This bush carries one side of a microscope's focus shaft, and a brake collar screws onto it.

All distances are along the shaft, from its middle. The steel shaft is 4.96 mm thick. Its pinion ends at 3.5 mm. The arm's wall has an 8.97 mm bore, from about 7.3 to 14 mm, with a free pocket behind it. An M3 screw from above bears on the bush at 10.3 mm.

The collar has an M10 x 0.75 thread that starts at 14.8 mm, and a floor at 25.3 mm. It is turned to set the brake and then fixed by an M2 screw at 21.3 mm. The brake pushes it toward the arm with 105 N.

A finger's 20 N on the knob loads one bush with up to 90 N: half of the 106 N from the teeth, and 36 N because the knob overhangs. It turns slowly, by hand, with grease. Each microscope has two, so make 20,000 a year.

The shaft turns slowly by hand, so a plain bearing is enough. I turn it from free-cutting brass C360, which runs well on steel. Press seat, thread and bore are cut in one chucking and so run true to each other.

The bore is 5 mm and 19 mm long. Its pressure is 90 / (5 x 19) = 0.9 MPa, which is low for greased brass. The inner end reaches through the wall to 0.55 mm from the pinion, so the shaft is held close to where the teeth push.

The seat is 9 mm in diameter and presses into the wall with 0.03 mm of interference. Outside, the M10 thread is larger than the seat. This leaves a shoulder 0.5 mm high at the arm's flank, which takes the brake's 105 N.

The thread is 5.5 mm long. Beyond it comes a smooth neck of 8.8 mm, and the collar's lock screw bears there. On the thread it would bruise the turns, and the collar would be hard to adjust again.

CAD program (CadQuery, mm):

```python
"""Shaft bush. z = 0 is the shoulder, 14.05 mm from the shaft's middle; z points outward, away from the pinion."""

import cadquery as cq

SHAFT_D = 5
BUSH_D = 9
BUSH_IN = 10
BUSH_THREAD = 5.5
BUSH_L = 9
BUSH_NECK = 8.8
COLLAR_M = 10
CHAMFER = 0.3

# A lathe profile of (r, z)
BUSH = [
    (SHAFT_D / 2, -BUSH_IN),
    (BUSH_D / 2 - CHAMFER, -BUSH_IN),
    (BUSH_D / 2, -BUSH_IN + CHAMFER),
    (BUSH_D / 2, 0),
    (COLLAR_M / 2, 0),
    (COLLAR_M / 2, BUSH_THREAD - 0.6),
    (BUSH_NECK / 2, BUSH_THREAD),
    (BUSH_NECK / 2, BUSH_L - CHAMFER),
    (BUSH_NECK / 2 - CHAMFER, BUSH_L),
    (SHAFT_D / 2, BUSH_L),
]

result = cq.Workplane("XZ").polyline(BUSH).close().revolve(360, (0, 0), (0, 1))
```
